The upper end of a vertical ball screw in a 3D printer must be steadied so that it doesn't whip at 360 rev/min; the bearings below carry all the weight, which leaves a side load of a few newtons here. A ball bearing, 26 mm outside and 8 mm wide, sits on the screw's end. Taking the bearing's underside as height zero and the screw's axis as centre, a 30 mm wide slotted post has its face 60 mm away and reaches up to 50 mm. A guide rail and its carriage cover the middle of that face, stand up to 28 mm out from it and reach height 10 mm. A moving arm rises to 4 mm below zero around the screw. On two of the printer's three screws it carries a nozzle wiper, which starts 17.5 mm from the axis on the side away from the post and rises to 21 mm. At these two, a steel blade that travels with the print heads also passes over the bearing at height 18 mm. Its outer end rises 10 mm to one side of the post's middle, 20 to 31 mm out from the face. The post's slot takes M6 nuts, and the screw driver comes from the bearing's side. Make 300 a year.

The rail is in the way of a straight bracket, so the arm is cranked. It leaves the bearing ring, climbs at 45 degrees and crosses at height 14 mm, 4 mm above the rail's end. It then turns up into a flange on the post's face. It is 18 mm wide, which leaves 1 mm to the blade beside it.

One M6 screw at height 33 mm holds it. The arm's top is at 24 mm, so the 10 mm screw head and its key pass above it. The flange is 4.5 mm thick there.

The ring is 32 mm outside, which leaves 3 mm round the bearing and a gap of 1.5 mm to the wiper. A lip 1.5 mm thick carries the outer ring from below and stays 2.5 mm above the moving arm.

With so little load, PA12 printed in powder is enough, and the cranked shape needs no supports or tooling. Powder printing can't hold a bearing fit, so the seat is bored afterwards, 0.08 mm under the bearing's size.

The model, in build123d:

```python
"""Top retainer."""

import math
from functools import cache
from build123d import *

CLEAR = {2.2: 2.7, 2.5: 2.9, 2.9: 3.4, 3: 3.4, 4: 4.5, 5: 5.5, 6: 6.6}     # clearance holes, ISO 273 medium
LEAD_IN = 0.5
BEARING_PRESS = 0.08
POST_FACE = 60
TOP_BEARING = (10, 15.1, 26, 8)
RETAINER_SCREW_Z, RETAINER_GRIP = 33, 4.5       # above the top bearing's seat
CUT = Mode.SUBTRACT
AXES = {"X": (Plane.YZ, (1, 0, 0), 1), "Y": (Plane.XZ, (0, 1, 0), -1), "Z": (Plane.XY, (0, 0, 1), 1)}


def both(size):
    return -size / 2, size / 2


def push(sketch, axis, span, mode=Mode.ADD):
    """Extrudes a sketch along an axis. Its u, v are y, z for X; x, z for Y; x, y for Z."""
    plane, way, sense = AXES[axis]
    return extrude(plane.offset(sense * min(span)) * sketch, amount=max(span) - min(span), dir=way, mode=mode)


def prism(axis, points, span, mode=Mode.ADD, r=0):
    with BuildSketch() as outline:
        Polygon(*points, align=None)
        if r:
            fillet(outline.vertices(), r)
    return push(outline.sketch, axis, span, mode)


def rods(axis, points, d, span, mode=Mode.ADD):
    with BuildSketch() as circles:
        with Locations(*points):
            Circle(d / 2)
    return push(circles.sketch, axis, span, mode)


def bores(axis, points, d, span):
    return rods(axis, points, d, span, CUT)


def turned(profile, at=(0, 0), mode=Mode.ADD):
    """Revolves a profile of (radius, z) about an upright axis."""
    with BuildSketch(Plane.XZ) as section:
        Polygon(*profile, align=None)
    return revolve(Pos(*at) * section.sketch, Axis((*at, 0), (0, 0, 1)), mode=mode)


def seat(d, mouth, floor, at=(0, 0), lead=LEAD_IN):
    """An upright bore with a lead-in chamfer at its mouth."""
    step = math.copysign(lead, floor - mouth)
    return turned([(0, mouth), (d / 2 + lead, mouth), (d / 2, mouth + step), (d / 2, floor), (0, floor)], at, CUT)


@cache
def make_top_retainer():      # z = 0 is the bearing's seat
    top = TOP_BEARING[3]
    with BuildPart() as retainer:
        rods("Z", [(0, 0)], TOP_BEARING[2] + 6, (-1.5, top))
        prism("X", [(8, -1.5), (20, -1.5), (35.5, 14), (POST_FACE, 14), (POST_FACE, 42), (POST_FACE - RETAINER_GRIP, 42), (POST_FACE - RETAINER_GRIP, 26),
                    (POST_FACE - 7, 24), (33, 24), (16, top), (8, top)], both(18))
        seat(TOP_BEARING[2] - BEARING_PRESS, top, 0)
        bores("Z", [(0, 0)], TOP_BEARING[2] - 4, (-1.5, 0))
        bores("Y", [(0, RETAINER_SCREW_Z)], CLEAR[6], (POST_FACE - 7, POST_FACE))
    return retainer.part


result = make_top_retainer()
```
